Wanted, 400 times a year: the short shaft that takes a belt pulley's drive into the wrist reducer of a small robot arm. It turns at 3,000 rpm with 0.4 N m at peak.

Positions along the axis, from the frame's outer face, outward positive:

- 5 × 11 × 5 bearing, -24 to -19.
- Wave generator: 6.5 mm bore, -14 to -4.5, held by an M3 set screw at -7.
- 8 × 16 × 4 bearing, -3.5 to 0.5.
- 8 × 12 × 3 lip seal, 0.8 to 3.8, keeping the reducer's grease in.
- Pulley: 8 mm bore with a 3 mm keyway, 5.5 to 13.5. The belt pulls 70 N at 10.

A cover lies outside, so nothing may pass 17. The wave generator and the larger bearing need a shoulder between them. The bearings' inner rings are pressed on.

The lip seal sets the surface: at 8 mm and 3,000 rpm it rubs at 1.26 m/s. So the shaft is C45, turned in two chuckings, with the track under seal and large bearing hardened and ground to 8.009 mm in one length. That size also gives the bearing its press.

The diameters rise from both ends to a 10 mm collar, 1 mm wide, which parts the wave generator from the bearing. The inner end is 5.008 mm for the small bearing, then 6.48 mm for the wave generator, with a flat 0.5 mm deep under its set screw. The pulley's seat is 7.98 mm, so that it slides on, with an 8 mm long keyseat. The shaft ends at 14.5.

The belt acts 11.5 mm from the large bearing's middle, and the bearings stand 20 mm apart. The weakest section is the outer end of the flat, 3.5 mm inside that bearing's middle: 70 × 11.5 × 16.5/20 = 664 N mm, or about 27 MPa.

The part in OpenSCAD (millimetres):

```openscad
// J5 input shaft.

$fn = 96;

NIP = 0.02;
SNUG = 0.009;
SNUG_5 = 0.008;  // the same m5 fit on a 5 mm shaft

KEY_SUNK = 1.8;
FLAT = 0.5;  // under a set screw

J5_PULLEY_Z = 5.5;
J5_BEARING_Z = -3.5;
J5_SEAL = [8, 12, 3];
J5_TRACK = [J5_SEAL[0] + SNUG, J5_BEARING_Z, 5];  // the shaft's seat for both: diameter, from, to

start = -24;
edge = 0.3;
outer = [  // diameter, up to z
    [5 + SNUG_5, -19],
    [6.5 - NIP, J5_BEARING_Z - 1],
    [10, J5_BEARING_Z],
    [J5_TRACK[0], J5_TRACK[2]],
    [8 - NIP, J5_PULLEY_Z + 9]
];
top = outer[len(outer) - 1][1];

function chamfer(drop, edge) = min(edge, max(drop, 0));

// [radius, z] along the outside, with every open corner chamfered.
function stepped(start, steps, edge) =
    let (
        last = len(steps) - 1,
        points = [
            for (k = [0 : last])
                let (
                    d = steps[k][0],
                    z0 = k == 0 ? start : steps[k - 1][1],
                    z1 = steps[k][1],
                    before = k == 0 ? edge : chamfer((d - steps[k - 1][0]) / 2, edge),
                    after = k == last ? edge : chamfer((d - steps[k + 1][0]) / 2, edge)
                )
                each [
                    [d / 2 - before, z0],
                    [d / 2, z0 + before],
                    [d / 2, z1 - after],
                    [d / 2 - after, z1]
                ]
        ]
    )
    [
        for (k = [0 : len(points) - 1])
            if (k == 0 || norm(points[k] - points[max(k - 1, 0)]) > 1e-6)
                points[k]
    ];

module shaft_flat(d, z, length = 6) {
    r = 2;
    translate([d / 2 - FLAT, 0, z])
        rotate([90, 0, 90])
            linear_extrude(height = 2 * FLAT)
                offset(r = r)
                    square([d + 8 - 2 * r, length - 2 * r], center = true);
}

module keyseat(d, z, width, length) {
    translate([d / 2 - KEY_SUNK, 0, z])
        rotate([90, 0, 90])
            linear_extrude(height = KEY_SUNK)
                hull()
                    for (side = [-1, 1])
                        translate([0, side * (length - width) / 2])
                            circle(d = width);
}

difference() {
    rotate_extrude()
        polygon(concat([[0, start]], stepped(start, outer, edge), [[0, top]]));

    // wave flat
    shaft_flat(6.5, -7.5, 5);

    // pulley key
    keyseat(8, J5_PULLEY_Z + 4, 3, 8);
}
```
